- Lower body of a robot-shaped bedside lamp: two fixed tank tracks and the belly between them. 50,000 a year.
- Datum: floor, under the lamp's axis; x across, y back, z up (mm).
- Hull above: joins on a plane 41.5 high at the axis, falling 6.4° to the front. All screws are tapping screws 2.6 x 8. The hull's come from below at x ±38: y -44 (joint z 43) and y 48 (z 59).
- Inside: protected cell 18.6 x 69, on foam 4 thick and with foam 5 thick at each end, under a strap whose feet rest at z 17.8, with screws at (18.4, 0) and (45.6, 0); speaker 40 x 28 x 9, facing down; main board underside at z 61, screws at (0, 27) and (0, 36), 2.2 hole at (-11.3, 45.5).
- Key board, 1.6 thick, upright: front face y -39.9, lower edge z 60, notched at x ±9.7. Keys at z 69, outermost x ±14.55, pushed back with up to 30 N.
- A side panel with a 1.2 rim closes each track from above. Four tapered crush ribs on its back, at y -56, -27, 25 and 62.5, bear on the track with 0.1 to crush.
- Four stick-on feet, 8 across. The lamp weighs 430 g and must not tip at 2 N on a key.

Everything inside needs a seat, so one ABS moulding forms tracks, belly and seats, with no joint between the tracks.

- The track band is 2.2 mm thick. Tread grooves are only 0.6 deep, and slides form the steep ones.
- The rear feet stand at y 42: 4.2 N x 42 / 69 tips at 2.6 N.
- The cell lies low in the right track, in two saddles between gusseted end walls. The speaker's seat is in the belly, over nine slots 1.8 wide.
- A 2 mm peg locates the main board.
- Two forks hold the key board. At the outer key, 30 N becomes 30 x 24.25 / 19.4 = 37.5 N on one fork. At the notch, 7.5 mm below, that gives about 20 MPa.
- Each panel drops between a 1.2 lip and four fins. The fins' draft makes the groove taper, but still leaves 0.2 behind the panel at the floor. The panel's crush ribs fill that gap, so the panel tightens as it goes down.
- Deep wells bring the case screws up to the hull.

The model, in CadQuery:

```python
"""Track base."""

from math import asin, atan2, cos, degrees, hypot, pi, radians, sin, tan
import cadquery as cq

WALL = 2
RIB = 1.2
PLAY = 0.2
DRAFT = 1
LONG_DRAFT = 0.6  # on the tall walls and bosses inside the tracks
SLOPE, LEAN = tan(radians(DRAFT)), tan(radians(LONG_DRAFT))
FAR = 120  # beyond every piece
SCREW_L = 8
PILOT, CLEAR, BOSS = 2.1, 3, 5.5
FRONT_WHEEL, FRONT_R = (-35, 28), 27
REAR_WHEEL, REAR_R = (33.5, 36), 35
SOLE = FRONT_WHEEL[1] - FRONT_R
SEAM_Z, SEAM_ANGLE = 41.5, 6.4  # the hull meets the base on a plane that falls to the front
TUNNEL_X, CHEEK_X, CHANNEL_X, TRACK_X, SIDE_X = 12, 14.1, 14.4, 16.7, 52
BAND, CHEEK_PROUD, CHANNEL_DEEP = 2.2, 1.7, 2.5
LIP, LIP_INSET = 1.2, 4.5  # the rim that holds a side panel
TRACK_EDGE = 1.5
TREAD_PITCH, TREAD_WIDE, TREAD_DEEP, TREAD_COUNT, TREAD_X = 11.4, 1.6, 0.6, 16, (18.5, 49.5)
BELLY_R, BELLY_Z, BELLY_TOP, BELLY_RIM = 75, 36, 55.5, 50.8
FLOOR = SOLE + BAND
FOOT_D, FOOT_H, FEET = 8, 1.5, ((34, -26), (28, 42))  # the rear pair stands far back, against a push on the keys
WELL_X, WELLS = 38, ((-44, 43), (48, 59))  # case screws as (y, height of the joint)
WELL_BORE, WELL_D, WELL_SOCKET = 5.8, 8.6, 1.5
GUIDES, GUIDE_L = ((-56, 32), (-27, 7), (25, 7), (62.5, 45)), 10  # fins behind a side panel as (y, height)
HOOD_FRONT_R = 29.5
HOOD_REAR, HOOD_REAR_R = (38, 41.5), 33
COLLAR_TOP = 82
KEY_PITCH = 9.7
PANEL_T = 2.4
DECK_Z = 76
CELL_D, CELL_L, CELL_X = 18.6, 69, 32
PAD_SIZE, END_PAD_SIZE, PAD_SQUEEZE = (10, 30, 4), (10, 10, 5), 0.28
CELL_Z = FLOOR + PAD_SIZE[2] * (1 - PAD_SQUEEZE) + CELL_D / 2
BAY_D, BAY_L = 19.8, CELL_L + 2 * END_PAD_SIZE[2] * (1 - PAD_SQUEEZE)
BAY_Z = CELL_Z + (CELL_D - BAY_D) / 2
CRADLE_Y, CRADLE_W, END_WALL, GUSSET_X, GUSSET_L = 20, 23, (16, 1.6), 6, 9
STRAP_SPAN = 27.2
STRAP_Z = BAY_Z + 3
SPEAKER_SIZE = (40, 28)
SPEAKER_RIM = 2
SPEAKER_Z = 42
SPEAKER_LEDGE = 1.5
GRILLE_SLOTS, GRILLE_W, GRILLE_PITCH = (14, 18, 20, 20, 20, 20, 20, 18, 14), 1.8, 3.6
BOARD_T = 1.6
MAIN_Z = 61
MAIN_SCREWS, MAIN_REST_Y, MAIN_REST = ((0, 27), (0, 36)), 18, (1.5, 6)
MAIN_PEG_AT = (-11.3, 45.5)
MAIN_PEG = 2
MAIN_PEG_POST = 3.2
MAIN_PEG_H = 2.6
MAIN_PEG_LEAD = 0.5
KEY_BOARD_Y = -39.9
KEY_BOARD_Z = (60, 75.7)
FORK_T = 2
FORK_BACK = 6
FORK_FLOOR = 61.5
FORK_LIP = 2.5


def polar(r, angle, centre=(0, 0)):
    return centre[0] + r * cos(radians(angle)), centre[1] + r * sin(radians(angle))


def track_outline(inset=0):
    """A track from the side: round both wheels, then straight up with draft."""
    front, rear = FRONT_R - inset, REAR_R - inset
    a, b = polar(front, 180 + DRAFT, FRONT_WHEEL), polar(rear, -DRAFT, REAR_WHEEL)
    return (
        cq.Workplane("YZ")
        .moveTo(*a)
        .threePointArc(polar(front, 225 + DRAFT / 2, FRONT_WHEEL), (FRONT_WHEEL[0], SOLE + inset))
        .lineTo(REAR_WHEEL[0], SOLE + inset)
        .threePointArc(polar(rear, 315 - DRAFT / 2, REAR_WHEEL), b)
        .lineTo(*polar(FAR / 2, 90 - DRAFT, b))
        .lineTo(*polar(FAR / 2, 90 + DRAFT, a))
        .close()
    )


def hood_outline(inset=0):
    """A hood from the side: two arcs and their common tangent, running on below the seam."""
    front, rear = HOOD_FRONT_R - inset, HOOD_REAR_R - inset
    dy, dz = HOOD_REAR[0] - FRONT_WHEEL[0], HOOD_REAR[1] - FRONT_WHEEL[1]
    top = 90 + degrees(atan2(dz, dy) + asin((rear - front) / hypot(dy, dz)))
    return (
        cq.Workplane("YZ")
        .moveTo(*polar(rear, 0, HOOD_REAR))
        .threePointArc(polar(rear, top / 2, HOOD_REAR), polar(rear, top, HOOD_REAR))
        .lineTo(*polar(front, top, FRONT_WHEEL))
        .threePointArc(polar(front, 90 + top / 2, FRONT_WHEEL), polar(front, 180, FRONT_WHEEL))
        .lineTo(HOOD_REAR[0] + rear, FRONT_WHEEL[1])
        .close()
    )


def above_seam():
    """All that lies above the seam."""
    seam = cq.Plane((0, 0, SEAM_Z), (1, 0, 0), (0, -sin(radians(SEAM_ANGLE)), cos(radians(SEAM_ANGLE))))
    return cq.Workplane(seam).rect(2 * FAR, 2 * FAR).extrude(FAR)


def slab(x0, lean0, x1, lean1):
    """The room between two planes along the robot; a lean of 1 is a draft toward +x going up, -1 toward -x."""
    corners = ((x0, lean0, -20), (x1, lean1, -20), (x1, lean1, FAR), (x0, lean0, FAR))
    return (
        cq.Workplane("XZ")
        .polyline([(x + lean * LEAN * (z - SEAM_Z), z) for x, lean, z in corners])
        .close()
        .extrude(FAR, both=True)
    )


def across(outline, x0, lean0, x1, lean1):
    """A side outline, drawn across the robot between two drafted planes."""
    return outline.extrude(2 * FAR, both=True).intersect(slab(x0, lean0, x1, lean1))


def post(d, z0, z1, slope=SLOPE):
    """A drafted round body on the z axis: d across at z0, widening toward z1."""
    wide = d / 2 + abs(z1 - z0) * slope
    low, high = (d / 2, wide) if z1 > z0 else (wide, d / 2)
    return cq.Workplane(obj=cq.Solid.makeCone(low, high, abs(z1 - z0), cq.Vector(0, 0, min(z0, z1))))


def pilot(z0, z1):
    """The drafted hole for a tapping screw, from its mouth at z0 to its floor at z1."""
    return post(PILOT, z0, z1, -LEAN)


def rib(x, y, z0, z1, slope=LEAN):
    """A drafted rib on the z axis: x by y at z0, widening toward z1."""
    more = 2 * abs(z1 - z0) * slope
    return (
        cq.Workplane(origin=(0, 0, z0))
        .rect(x, y)
        .workplane(offset=z1 - z0)
        .rect(x + more, y + more)
        .loft(ruled=True)
    )


def belly_ball(inset=0, top=BELLY_TOP):
    return (
        cq.Workplane(origin=(0, 0, BELLY_Z + BELLY_R))
        .sphere(BELLY_R - inset)
        .intersect(cq.Workplane().box(2 * FAR, 2 * FAR, top, centered=(True, True, False)))
    )


def treads():
    """Each tread groove as (y, z, direction of the band's outward normal), from the front axle round to the back."""
    front, flat, rear = FRONT_R * pi / 2, REAR_WHEEL[0] - FRONT_WHEEL[0], REAR_R * radians(90 - DRAFT)
    for run in (TREAD_PITCH * k for k in range(TREAD_COUNT)):
        if run < front:
            angle = 180 + degrees(run / FRONT_R)
            yield *polar(FRONT_R, angle, FRONT_WHEEL), angle
        elif run < front + flat:
            yield FRONT_WHEEL[0] + run - front, SOLE, 270
        elif run < front + flat + rear:
            angle = 270 + degrees((run - front - flat) / REAR_R)
            yield *polar(REAR_R, angle, REAR_WHEEL), angle
        else:
            yield *polar(run - front - flat - rear, 90 - DRAFT, polar(REAR_R, -DRAFT, REAR_WHEEL)), -DRAFT


def oval(size, levels):
    """An oblong with round ends, along y, through two levels (z, growth all round)."""
    (z0, more0), (z1, more1) = levels
    return (
        cq.Workplane(origin=(0, 0, z0))
        .slot2D(size[0] + 2 * more0, size[1] + 2 * more0, 90)
        .workplane(offset=z1 - z0)
        .slot2D(size[0] + 2 * more1, size[1] + 2 * more1, 90)
        .loft(ruled=True)
    )


def panel_back(z):
    """The x of the right side panel's inner face."""
    return SIDE_X - PANEL_T + (z - SEAM_Z) * LEAN


def guide_gap(z):
    """Between a side panel and the fins behind it, whose drafts part going up."""
    return PLAY + 2 * LEAN * (z - FLOOR)


inside = across(track_outline(BAND / 2), 0, 0, FAR, 0)
cheek = across(track_outline(-CHEEK_PROUD), TUNNEL_X, -1, CHANNEL_X, 1).cut(
    cq.Workplane(origin=(0, 0, SOLE)).rect(2 * FAR, 2 * FAR).extrude(-FAR)
)
pod = (
    across(track_outline(), TRACK_X, -1, SIDE_X, 1)
    .edges()
    .filter(lambda e: e.BoundingBox().xlen < 2 and e.BoundingBox().zmin < SEAM_Z)
    .fillet(TRACK_EDGE)
    .union(across(track_outline(CHANNEL_DEEP), CHEEK_X - 1, 0, TRACK_X + 1, 0))
    .union(cheek)
    .cut(above_seam())
)
for y, z, angle in treads():  # tread grooves
    pod = pod.cut(
        cq.Workplane("YZ", origin=(TREAD_X[0], y, z))
        .transformed(rotate=(0, 0, angle))
        .polyline([(-TREAD_DEEP, 0), (TREAD_DEEP, -TREAD_WIDE), (TREAD_DEEP, TREAD_WIDE)])
        .close()
        .extrude(TREAD_X[1] - TREAD_X[0])
    )
for x, y in FEET:  # flat seats of the feet
    pod = pod.union(post(FOOT_D + PLAY, FOOT_H, FOOT_H + BAND).translate((x, y, 0)))
    pod = pod.cut(cq.Workplane(origin=(x, y, 0)).circle(FOOT_D / 2 + PLAY).extrude(FOOT_H))
pod = pod.cut(across(track_outline(BAND), TRACK_X + WALL, -1, SIDE_X - LIP, 1))
pod = pod.cut(across(track_outline(LIP_INSET), CHEEK_X, -1, FAR / 2, 0))
for y, top in GUIDES:  # with the lip, four fins make a tapered groove for the side panel
    guide = (
        rib(RIB, GUIDE_L, top, 0)
        .faces(">Z")
        .edges(">X")
        .chamfer(RIB / 2)
        .translate((panel_back(top) - guide_gap(top) - RIB / 2, y, 0))
    )
    pod = pod.union(guide.intersect(inside))
for y, z in WELLS:  # deep wells for the case screws
    pod = (
        pod.union(post(WELL_D, z + WELL_SOCKET, 0, LEAN).translate((WELL_X, y, 0)).intersect(inside))
        .cut(post(WELL_BORE, z - WALL, 0, LEAN).translate((WELL_X, y, 0)))
        .cut(post(BOSS + 2 * PLAY, z, z + WELL_SOCKET, 0.2).translate((WELL_X, y, 0)))
        .cut(cq.Workplane(origin=(WELL_X, y, 0)).circle(CLEAR / 2).extrude(z))
    )
# the cheek rises under the hood
pod = pod.union(across(hood_outline(WALL + PLAY), TUNNEL_X, -1, CHEEK_X, -1).intersect(above_seam()))
pod = pod.union(post(2 * BELLY_RIM, BELLY_TOP, SEAM_Z).intersect(slab(TUNNEL_X, -1, CHEEK_X, -1)))

belly = (
    belly_ball()
    .intersect(post(2 * BELLY_RIM, BELLY_TOP, SEAM_Z - 10))
    .intersect(slab(-TUNNEL_X - 1, 0, TUNNEL_X + 1, 0))
)
belly_room = belly_ball(WALL / 2, COLLAR_TOP)
base = (
    pod.mirror("YZ", union=True)
    .union(belly)
    .cut(belly_ball(WALL))
    .cut(post(2 * BELLY_RIM, BELLY_TOP, COLLAR_TOP))
)
for x, y in MAIN_SCREWS:  # posts of the main board, cored from below
    base = (
        base.union(post(BOSS, MAIN_Z, BELLY_Z, LEAN).translate((x, y, 0)).intersect(belly_room))
        .cut(post(CLEAR, MAIN_Z - SCREW_L - RIB, BELLY_Z, LEAN).translate((x, y, 0)))
        .cut(pilot(MAIN_Z, MAIN_Z - SCREW_L + 0.5).translate((x, y, 0)))
    )

# a peg locates the main board by its 2.2 hole
locator = (
    post(MAIN_PEG_POST, MAIN_Z, BELLY_Z, LEAN)
    .union(post(MAIN_PEG, MAIN_Z, MAIN_Z + MAIN_PEG_H, -LEAN))
    .faces(">Z")
    .edges()
    .chamfer(MAIN_PEG_LEAD)
    .translate((*MAIN_PEG_AT, 0))
    .intersect(belly_room)
)
base = base.union(locator)

# forks hold the key board and back it
fork_front = rib(
    FORK_T + 2 * LEAN * (KEY_BOARD_Z[1] - 1 - FORK_FLOOR - FORK_LIP), 5, FORK_FLOOR + FORK_LIP, BELLY_Z
)
forks = (
    rib(FORK_T, FORK_BACK, KEY_BOARD_Z[1] - 1, BELLY_Z)
    .translate((KEY_PITCH, KEY_BOARD_Y + BOARD_T + FORK_BACK / 2, 0))
    .union(fork_front.translate((KEY_PITCH, KEY_BOARD_Y, 0)))
    .mirror("YZ", union=True)
    .cut(rib(FAR, BOARD_T + 0.3, FORK_FLOOR, DECK_Z).translate((0, KEY_BOARD_Y + (BOARD_T - 0.3) / 2, 0)))
    .intersect(belly_room)
)
base = base.union(forks)

# the speaker's seat, and two rests for the main board
rests = (
    rib(*MAIN_REST, MAIN_Z, BELLY_Z)
    .translate((TUNNEL_X + 1, MAIN_REST_Y, 0))
    .mirror("YZ", union=True)
)
seat = (
    oval(SPEAKER_SIZE, ((BELLY_Z, PLAY + RIB + 0.2), (SPEAKER_Z + SPEAKER_RIM, PLAY + RIB)))
    .cut(oval(SPEAKER_SIZE, ((BELLY_Z, -SPEAKER_LEDGE - 0.1), (SPEAKER_Z, -SPEAKER_LEDGE))))
    .cut(oval(SPEAKER_SIZE, ((SPEAKER_Z, PLAY), (SPEAKER_Z + SPEAKER_RIM, PLAY + 0.3))))
    .cut(
        cq.Workplane(origin=(0, 0, SPEAKER_Z))
        .rarray(SPEAKER_SIZE[1], 1, 2, 1)
        .rect(8, FAR)
        .extrude(SPEAKER_RIM)
    )
    .union(rests)
    .intersect(belly_room)
    .intersect(slab(-CHEEK_X, 1, CHEEK_X, -1))
)
base = base.union(seat)

for k, length in enumerate(GRILLE_SLOTS):  # grille
    base = base.cut(
        cq.Workplane(origin=(0, GRILLE_PITCH * (k - (len(GRILLE_SLOTS) - 1) / 2), BELLY_Z))
        .slot2D(length, GRILLE_W)
        .extrude(SPEAKER_Z - BELLY_Z, taper=DRAFT)
    )

# two saddles for the cell, and two end walls with gussets that tie them to the screw wells
top = CELL_Z + END_PAD_SIZE[1] / 2
end_y = (BAY_L + END_WALL[1]) / 2
cradle = (
    rib(CRADLE_W, RIB, BAY_Z - 3, SOLE)
    .translate((CELL_X, CRADLE_Y, 0))
    .cut(cq.Workplane("XZ", origin=(CELL_X, 0, BAY_Z)).circle(BAY_D / 2).extrude(CELL_L / 2, both=True))
    .union(rib(*END_WALL, top, SOLE).translate((CELL_X, end_y, 0)))
)
for x in (-GUSSET_X, GUSSET_X):
    cradle = cradle.union(rib(RIB, GUSSET_L, top, SOLE).translate((CELL_X + x, end_y + GUSSET_L / 2, 0)))
cradle = cradle.mirror("XZ", union=True).cut(
    cq.Workplane().pushPoints([(WELL_X, y) for y, z in WELLS]).circle(WELL_D / 2).extrude(FAR)
)
base = base.union(cradle.intersect(inside))

# bosses of the strap; a rib ties the inner one to the cheek
bosses = rib(2 * RIB, BOSS / 2, STRAP_Z - 1, FLOOR).translate((CHEEK_X + RIB / 2, 0, 0))
for side, floor in ((-1, SOLE + LIP_INSET), (1, FLOOR)):
    x = CELL_X + side * STRAP_SPAN / 2
    bosses = bosses.union(post(BOSS, STRAP_Z, FLOOR - 1, LEAN).translate((x, 0, 0)))
    bosses = bosses.cut(pilot(STRAP_Z, floor).translate((x, 0, 0)))
bosses = bosses.cut(
    cq.Workplane().box(2 * TRACK_X + WALL, FAR, SOLE + CHANNEL_DEEP + 1, centered=(True, True, False))
)
base = base.union(bosses)

result = base
```
